On a motorised linear axis, a stainless cover strip, 0.5 mm thick and 44 mm wide at its end, lies on top of an end block and has to be held down there. The block is 25 mm long and 54 wide, with two M3 threads, 6 mm deep, 18 mm back from its inner edge and 17.5 either side of the middle. The axis's table stops 3 mm short of that edge; its end face rises 13 mm above the strip, and parts on the table may pass at that level. A stalled table pushes with 47 N, and a 12 mm wide finger caught between table and clamp may bear no more than 50 N/cm². There are two on each machine, so 120 a year.

Holding the strip is easy; the finger decides the shape. At 47 N and 12 mm of width, 50 N/cm² needs a face at least 7.8 mm high. I make it 9, which gives 47 / 1.08 = 44 N/cm² and stays 4 mm below whatever passes on the table.

A block that high would need long screws, so each screw stands in a side pocket on a ledge 2.5 mm thick. An M3 x 8 then passes ledge and strip and has 5 mm of thread in the block. The pockets are open at the sides and stop well behind the front, so the face is whole over its 44 mm.

The clamp is 23 mm long, 1 mm short of the block at either end. The front face leans back 1.5 mm over its height. Printed PA12 makes the pockets without tooling.

The part in FreeCAD (millimetres):

```python
"""Strip clamp."""

import FreeCAD as App
import Part
from FreeCAD import Vector

SIDES = (-1, 1)
MOTOR_BLOCK_L = 25
END_COVER_W = 44
END_COVER_PITCH = 35
CLAMP_SCREW_X = -18
CLAMP_H = 9
CLAMP_LEDGE = 2.5
CLEARANCE = {1.6: 1.8, 2: 2.2, 2.5: 2.9, 3: 3.4, 4: 4.5, 5: 5.5}


def rounded_box(length, width, height, radius, centre):
    """A box with rounded upright edges, centred on its base."""
    box = Part.makeBox(length, width, height, centre - Vector(length / 2, width / 2, 0))
    upright = [e for e in box.Edges if e.BoundBox.ZLength > height / 2]
    return box.makeFillet(radius, upright)


CLAMP_SCREWS = [(CLAMP_SCREW_X, s * END_COVER_PITCH / 2) for s in SIDES]

profile = [(1 - MOTOR_BLOCK_L, 0), (-1, 0), (-2.5, CLAMP_H), (1 - MOTOR_BLOCK_L, CLAMP_H)]
points = [Vector(x, -END_COVER_W / 2, z) for x, z in profile]
clamp = Part.Face(Part.makePolygon(points + points[:1])).extrude(Vector(0, END_COVER_W, 0))

for s in SIDES:
    clamp = clamp.cut(rounded_box(9, 17, CLAMP_H, 2, Vector(CLAMP_SCREW_X, s * END_COVER_W / 2, CLAMP_LEDGE)))

for x, y in CLAMP_SCREWS:
    clamp = clamp.cut(Part.makeCylinder(CLEARANCE[3] / 2, CLAMP_H, Vector(x, y, 0)))

result = clamp.removeSplitter()
Part.show(result)
```
